The domed body of a small jumping robot encloses a charge of butane and oxygen, which a spark fires. This part stiffens the dome and carries an equipment module. Datum: dome centre at its rim, z up.

- Rubber cast over it completes a dome 194 mm across and 51 high. The chamber roof is at z 45, and at z 47 within 22 mm of the centre. Stiffness must fade toward a soft rim.
- The module hangs on an adhesive sheet at z 51: a 96 mm disc with three flats 30 mm from the centre, facing the arms. It pulls with 415 N. The module's underside is at z 53, and a fall can drive it down onto the part.
- The module is located by a round pocket of 11.6 mm at (8.2, 10) and a slot 8.6 wide at (±9, -7), up to z 61 and 57.5.
- An M5 gas port passes through the first place, two 4 mm ceramic tubes through the second.
- Three arms, 13 wide and 9 deep, top at z 51, lie at 0, 120 and 240 degrees. Each takes an M4 guard screw at radius 83. Farther out a leg hangs on the arm's rubber, and must give way in a landing.
- Chamber pressure is 1 bar. Five a year.

The part has to be stiff in the middle and nearly gone at the edge, with bosses and arms in one piece. At five a year I print it in PA12 powder. It is open below, so the powder falls out, and a thin epoxy coat closes the pores against gas.

The seat is 6 mm thick under the sheet and 4 mm over the central recess. Outside it the wall thins in seven steps, from nearly 5 mm to 1.2 mm. Eighteen fingers begin at radius 68 and taper to about 4 mm wide at radius 89, so the lowest 21 mm of the dome is left to rubber. Beside the sheet the seat stands 1.5 mm higher, 0.5 mm under the module, and so takes a blow before the sheet is crushed.

Two bosses rise 6 mm from the seat, 11 mm round and 8 mm wide, which leaves 0.3 mm of play in the module's pockets. They also give the M5 insert and the ceramics their length.

Each arm has a spine 11 x 7 mm, which leaves 1 mm for rubber except at the guard's screw. It ends 5.5 mm past that. Inside radius 61 the chamber's roof cuts into it from below, and leaves it 5 mm deep at the seat.

The model, in FreeCAD:

```python
"""Body frame. The rigid seat with its stepped fingers and the arms' spines.

The program draws the dome with its arms and cuts the frame out of that. The core is the module that the seat carries.
"""

import FreeCAD as App
import Part
from FreeCAD import Vector
from math import cos, radians, sin

LEGS = {"right": 0, "left": 120, "front": 240}
GLUE = 0.1  # bond line
PLAY = 0.3  # round printed pilots and in pockets
SHEET_CORNER = 2
DOME_R, DOME_H = 97, 51
SEAT_R = DOME_R - DOME_H
LEG_AT = 124
ARM_W, ARM_H = 13, 9
ARM_ROUND = 1.5
DOME_WALL = 4
ROOF_EXTRA, RECESS_R, PLINTH_R = 2, 24, 50  # the wall thickens inward toward the arms' roots, and the seat stands proud over them
BANDS, BAND_ANGLE = (3.0, 2.8, 2.5, 2.1, 1.7, 1.3, 1.0), 9
FINGERS, FINGER_ROOT, FINGER_TIP, FINGER_GAP = 18, 68, 92, 32  # the outer bands are cut into fingers that taper to about an eighth of the rim, with a gap under each web
COVER = 1
PAD_R, PAD_FLAT = 48, 30  # one sheet of mushroom-head fastener holds the core; it is cut back toward each arm, whose bending would peel it
PAD_T, PAD_SINK, SEAT_GAP = 2, 2, 0.5  # under a blow the core comes down on the seat before the sheet is crushed
FUEL_AT, FUEL_BOSS_D = (8.2, 10), 11  # the chamber's one port, for charge and exhaust
SPARK_AT, SPARK_PITCH, SPARK_BOSS_W = (0, -7), 18, 8
PILOT_H, PILOT_COLLAR = 6, 2  # the two bosses locate and clock the core, in collars that pass through the sheet
SLEEVE_D = 4
INSERT_L, INSERT_WALL, INSERT_RELIEF, INSERT_BOSS_D = 5, 0.5, 0.6, 9  # brass inserts take every machine thread
SCREW_D = 4
SEAT_Z, PLINTH_Z = DOME_H, DOME_H - COVER
BOSS_TOP = SEAT_Z + PILOT_H
ROOF_Z, ROOF_R = DOME_H - DOME_WALL - ROOF_EXTRA, SEAT_R + ROOF_EXTRA
SCREW_AT = 83
CORE_Z = SEAT_Z + 2 * PAD_T - PAD_SINK
DUCT_D = 3
STUD_D = 5
UP, DOWN = Vector(0, 0, 1), Vector(0, 0, -1)


def port(mouth, way, d, depth, lead=0.4):
    """A hole with a lead-in."""
    hole = Part.makeCylinder(d / 2, depth, mouth, way)
    return hole.fuse(Part.makeCone(d / 2 + lead, d / 2, lead, mouth, way))


def insert_seat(mouth, way, thread):
    """A heat-set insert gets room for the melt under it."""
    return port(mouth, way, thread + 2 * INSERT_WALL, INSERT_L + INSERT_RELIEF, 0.3)


def on(centre, radius, angle):
    """A point of a half section, on an arc about (centre, 0), at an angle from the vertical."""
    return Vector(centre + radius * sin(radians(angle)), 0, radius * cos(radians(angle)))


def arc(centre, radius, start, end):
    points = [on(centre, radius, angle) for angle in (start, (start + end) / 2, end)]
    return Part.Arc(*points).toShape()


def revolved(edges):
    """The solid of a half section."""
    return Part.Face(Part.Wire(edges)).revolve(Vector(0, 0, 0), UP, 360)


def slot(x, y, z, pitch, width, height):
    """An upright solid with round ends along x."""
    a, r = pitch / 2, width / 2
    outline = Part.Wire([
        Part.LineSegment(Vector(x - a, y - r, z), Vector(x + a, y - r, z)).toShape(),
        Part.Arc(Vector(x + a, y - r, z), Vector(x + a + r, y, z), Vector(x + a, y + r, z)).toShape(),
        Part.LineSegment(Vector(x + a, y + r, z), Vector(x - a, y + r, z)).toShape(),
        Part.Arc(Vector(x - a, y + r, z), Vector(x - a - r, y, z), Vector(x - a, y - r, z)).toShape(),
    ])
    return Part.Face(outline).extrude(Vector(0, 0, height))


def edges_at(shape, z):
    """The edges that lie at that height."""
    return [e for e in shape.Edges if abs(e.CenterOfMass.z - z) < 0.001]


def at_legs(shape):
    """A copy toward each leg."""
    return [shape.rotated(Vector(0, 0, 0), UP, angle) for angle in LEGS.values()]


def dome():
    """The dome's outside."""
    return revolved([
        Part.makePolygon([on(SEAT_R, DOME_H, 90), Vector(0, 0, 0), Vector(0, 0, DOME_H), on(SEAT_R, DOME_H, 0)]),
        arc(SEAT_R, DOME_H, 0, 90),
    ])


def chamber():
    """The chamber: the recess round the electrodes, roof and shoulder."""
    return revolved([
        Part.makePolygon([
            on(ROOF_R, ROOF_Z, 90),
            Vector(0, 0, 0),
            Vector(0, 0, ROOF_Z + ROOF_EXTRA),
            Vector(RECESS_R - ROOF_EXTRA, 0, ROOF_Z + ROOF_EXTRA),
            Vector(RECESS_R, 0, ROOF_Z),
            on(ROOF_R, ROOF_Z, 0),
        ]),
        arc(ROOF_R, ROOF_Z, 0, 90),
    ])


def seat_bosses(play=0):
    """The fuel boss and the electrodes' boss."""
    return [
        Part.makeCylinder(FUEL_BOSS_D / 2 + play, PILOT_H, Vector(*FUEL_AT, SEAT_Z)),
        slot(*SPARK_AT, SEAT_Z, SPARK_PITCH, SPARK_BOSS_W + 2 * play, PILOT_H),
    ]


def pad_pocket():
    """Pocket of the fastener sheet: a disc with three flats, open round the two bosses."""
    corner = Vector(-2 * (PAD_FLAT + PLAY), 0, SEAT_Z)
    corners = [App.Rotation(UP, angle).multVec(corner) for angle in LEGS.values()]
    triangle = Part.Face(Part.makePolygon(corners + corners[:1])).extrude(Vector(0, 0, PILOT_H))
    pocket = Part.makeCylinder(PAD_R + PLAY, PILOT_H, Vector(0, 0, SEAT_Z)).common(triangle)
    pocket = pocket.makeFillet(SHEET_CORNER + PLAY, [e for e in pocket.Edges if e.BoundBox.ZLength > PILOT_H / 2])
    return pocket.cut(seat_bosses(PILOT_COLLAR + PLAY))


SPARK_POINTS = [(SPARK_AT[0] + side * SPARK_PITCH / 2, SPARK_AT[1]) for side in (-1, 1)]


def body_outside():
    """Dome, arms and seat as one solid."""
    arm = Part.makeBox(LEG_AT - SEAT_R + 2, ARM_W, ARM_H, Vector(SEAT_R - 2, -ARM_W / 2, DOME_H - ARM_H))
    arm = arm.makeFillet(ARM_ROUND, [e for e in edges_at(arm, DOME_H) if e.Length > ARM_W + 1])
    plinth = Part.makeCylinder(PLINTH_R, CORE_Z - SEAT_GAP - PLINTH_Z, Vector(0, 0, PLINTH_Z))
    body = dome().multiFuse(at_legs(arm) + [plinth]).removeSplitter()
    bosses = [boss.makeChamfer(0.6, edges_at(boss, BOSS_TOP)) for boss in seat_bosses()]
    return body.cut(pad_pocket()).multiFuse(bosses).removeSplitter()


def rigid_zone():
    """Where the wall of dome and arms is rigid."""
    inner = DOME_H - DOME_WALL

    spine_top = DOME_H - COVER
    spine = slot((SEAT_R + SCREW_AT) / 2, 0, DOME_H - ARM_H + COVER, SCREW_AT - SEAT_R, ARM_W - 2 * COVER, ARM_H - 2 * COVER)
    spine = spine.makeFillet(ARM_ROUND - COVER, edges_at(spine, spine_top))
    spine = spine.fuse(Part.makeCylinder(INSERT_BOSS_D / 2, 2 * COVER, Vector(SCREW_AT, 0, spine_top)))

    corner = Vector(0, 0, inner + BANDS[0])
    section = [Part.makePolygon([Vector(SEAT_R, 0, 0), Vector(0, 0, 0), corner])]
    for k, thickness in enumerate(BANDS):
        start, end = k * BAND_ANGLE, (k + 1) * BAND_ANGLE
        section.append(Part.LineSegment(corner, on(SEAT_R, inner + thickness, start)).toShape())
        section.append(arc(SEAT_R, inner + thickness, start, end))
        corner = on(SEAT_R, inner + thickness, end)
    section.append(Part.LineSegment(corner, Vector(SEAT_R, 0, 0)).toShape())
    zone = revolved(section).fuse(Part.makeCylinder(PLINTH_R + PLAY, DOME_H + 2 * PILOT_H)).removeSplitter()

    gap = Part.Face(Part.makePolygon([
        Vector(FINGER_ROOT, -1, 0),
        Vector(FINGER_TIP, -FINGER_GAP / 2, 0),
        Vector(FINGER_TIP, FINGER_GAP / 2, 0),
        Vector(FINGER_ROOT, 1, 0),
        Vector(FINGER_ROOT, -1, 0),
    ])).extrude(Vector(0, 0, DOME_H))
    zone = zone.cut([gap.rotated(Vector(0, 0, 0), UP, k * 360 / FINGERS) for k in range(FINGERS)])
    return zone.multiFuse(at_legs(spine)).removeSplitter()


wall, zone = body_outside().cut(chamber()), rigid_zone()
frame = wall.common(zone)

holes = at_legs(insert_seat(Vector(SCREW_AT, 0, DOME_H), DOWN, SCREW_D))
holes.append(insert_seat(Vector(*FUEL_AT, BOSS_TOP), DOWN, STUD_D))
holes.append(Part.makeCylinder((DUCT_D + 1) / 2, 2 * PILOT_H, Vector(*FUEL_AT, BOSS_TOP), DOWN))
for point in SPARK_POINTS:
    holes.append(port(Vector(*point, DOME_H - DOME_WALL), UP, SLEEVE_D + 2 * GLUE, 2 * PILOT_H))

result = frame.cut(holes).removeSplitter()
Part.show(result)
```
